- Task: form the sealing rim of a round electronics canister that must reach IP67.
- Datum: the canister's axis, at the sealing face.
- Canister shell: 264.4 mm outside diameter, 1.2 mm thick, in stainless steel 316. Its upper edge is level with the sealing face.
- The aluminium lid seals with a 3 mm O-ring. The groove is in the lid, from 135 to 139 mm radius.
- The lid is drawn down by eight M6 screws at a radius of 148 mm, evenly spaced, the first at 22.5°.
- A lip on the lid, 314.8 mm inside and 4.7 mm deep, drops round the rim.
- The canister is lifted by its lid, with up to 630 N, 60 mm off the axis.
- Spray, brackish water and brief flooding.
- Annual quantity: 30.

A 1.2 mm shell can hold neither a thread nor an O-ring, so it gets a welded ring of the same 316 steel.

The ring is laser-cut from 6.35 mm plate. Welding warps it, so only afterwards is its face ground flat, to 6.1 mm, and the eight holes drilled and tapped. That thickness gives each M6 screw about one diameter of thread. With its 60 mm offset, the lift puts at most 630 / 8 + 630 × 60 / (4 × 148) = 143 N on one screw.

The outside diameter is 314 mm, which centres the lid's lip with 0.4 mm of play all round. The bore of 264.7 mm slips over the shell with 0.15 mm for the weld. The O-ring's track starts 2.6 mm outside that bore, and 6 mm of plain face lies between the track and the threads. The screws therefore stay outside the seal and may run right through.

The model, in CadQuery:

```python
"""Well flange. z = 0 is its underside; the sealing face, the brief's datum, lies at z = FLANGE_T."""

import cadquery as cq

WELL_R = 131
WELL_WALL = 1.21
WELD_GAP = 0.15
WELL_OUT_R = WELL_R + WELL_WALL
FLANGE_D = 314
FLANGE_T = 6.1
LID_SCREWS = 8
LID_SCREW_R = 148

result = (
    cq.Workplane("XY")
    .circle(FLANGE_D / 2)
    .circle(WELL_OUT_R + WELD_GAP)
    .extrude(FLANGE_T)
    .faces(">Z")
    .workplane(origin=(0, 0, 0))
    .polarArray(LID_SCREW_R, 180 / LID_SCREWS, 360, LID_SCREWS)
    .hole(6)
)
```
